Coolant enters a pump through three windows in the wall of its round inlet cover. Each window needs a screen against chips.

- The cover's wall is stainless sheet with an inside radius of 53 mm.
- Datum: the window's centre. The window is 42 mm wide and 22 mm high, with round ends.
- The wall is straight and clear of other parts from 18.5 mm above the centre to 12.5 mm below it, where the corner bend begins.
- Straps are welded through the wall 60° to either side of the centre, each 22 mm wide. Keep off them.
- Nothing over 4 mm may pass. Each window takes up to a third of 6 m³/h.
- Immersed in coolant up to 90 °C; chips strike it and are brushed off.
- 30,000 a year.

The screen lies inside the wall, where a brush reaches it through the window. It is 0.6 mm 304, the cover's own kind of metal, so it can be welded in. One press stroke perforates and blanks it, and it is then curved to 53 mm outside radius.

The holes are 3.5 mm, staggered at 5.5 mm, which leaves webs of 2 mm. Of the 43 holes about 29 lie clear, or within 0.4 mm of clear, in the window: 29 × 9.6 = 279 mm². A third of the flow, 556 cm³/s, passes them at 2.0 m/s.

At 25 mm high the screen laps the window by 1.5 mm above and below, and its lower edge stops where the bend begins. It spans 60°, about 55 mm, for some 6 mm of lap at each end, and stays well clear of the strap welds.

The part in OpenSCAD (millimetres):

```openscad
// Side screen. The origin is on the cover's axis, level with the window's centre, which lies toward +X; Z is up.

$fn = 96;

STACK_D = 108;
SHEET = 1;
STACK_R = STACK_D / 2;
SCREEN_W = 25;
SCREEN_ANGLE = 60;
SCREEN_T = 0.6;
SCREEN_HOLE = 3.5;
SCREEN_PITCH = 5.5;
SCREEN_R = STACK_R - SHEET - SCREEN_T;

// Hole centres of perforated sheet, about the origin.
function staggered(pitch, rows, columns) =
    [for (j = [-rows : rows], i = [-columns : columns - abs(j) % 2])
        [(i + abs(j) % 2 / 2) * pitch, j * pitch * sin(60)]];

SCREEN_HOLES = staggered(SCREEN_PITCH, 2, 4);

module screen() {
    difference() {
        rotate([0, 0, -SCREEN_ANGLE / 2])
            rotate_extrude(angle = SCREEN_ANGLE, $fn = 240)
                translate([SCREEN_R, -SCREEN_W / 2])
                    square([SCREEN_T, SCREEN_W]);
        for (p = SCREEN_HOLES)
            rotate([0, 0, p[0] / (SCREEN_R + SCREEN_T / 2) * 180 / PI])
                translate([SCREEN_R, 0, p[1]])
                    rotate([0, 90, 0])
                        cylinder(d = SCREEN_HOLE, h = 4, center = true);
    }
}

screen();
```
